Two bars, front and rear, tie a drone's legs together under its tank. This is the bar.

- The leg axes are 300 mm apart. A clamp on each leg has a round socket of 18.1 mm bore, whose floor is 16 mm from the leg's axis.
- An M2.5 screw enters each socket from the side away from the other bar, 25 mm from the leg's axis.
- When the aircraft lands on one foot, the legs pull the bar with 260 N.
- The rear bar also carries a pump of 0.6 kg on two 18 mm ring clamps. In a hard climb that is 25 N.
- Mud, rain and pesticide reach it.
- Keep it light; 1,600 are made a year, the same for front and rear.

The bar is a tie first and a beam second, and neither load is high. An 18 mm aluminium tube with a 1 mm wall is enough. It is sawn to 268 mm, which just fills the space between the socket floors, then drilled in a jig and anodised.

The 260 N pull gives about 5 MPa in the tube. The end screw decides the wall: 260 N on a 2.5 mm screw in 1 mm of metal is 104 MPa of bearing pressure, which 6061 takes. The pump's 25 N, taken at mid-span, adds about 8 MPa of bending.

Each end has one 2.7 mm hole, 125 mm from the middle, through the near wall only. Both holes face the same way, so the bar fits front or rear when it is turned round.

The part in build123d (millimetres):

```python
"""Cross rail."""

from build123d import *

TUBE_SCREW_HOLE = 2.7
LEG_AT = (150, 143)
RAIL_D = 18
RAIL_WALL = 1
RAIL_SET_BACK = 16
RAIL_SCREW_AT = 25
DOWN = (Align.CENTER, Align.CENTER, Align.MAX)
CUT = Mode.SUBTRACT


def facing(origin, way):
    return Location(Plane(origin=origin, z_dir=way))


def bore(d, depth):
    Cylinder(d / 2, depth, align=DOWN, mode=CUT)


half_span = LEG_AT[0]

with BuildPart() as tube:
    with BuildSketch(Plane.YZ):
        Circle(RAIL_D / 2)
        Circle(RAIL_D / 2 - RAIL_WALL, mode=CUT)
    extrude(amount=half_span - RAIL_SET_BACK, both=True)
    with Locations([facing((s * (half_span - RAIL_SCREW_AT), RAIL_D / 2, 0), (0, 1, 0)) for s in (1, -1)]):
        bore(TUBE_SCREW_HOLE, RAIL_D / 2)

result = tube.part
```
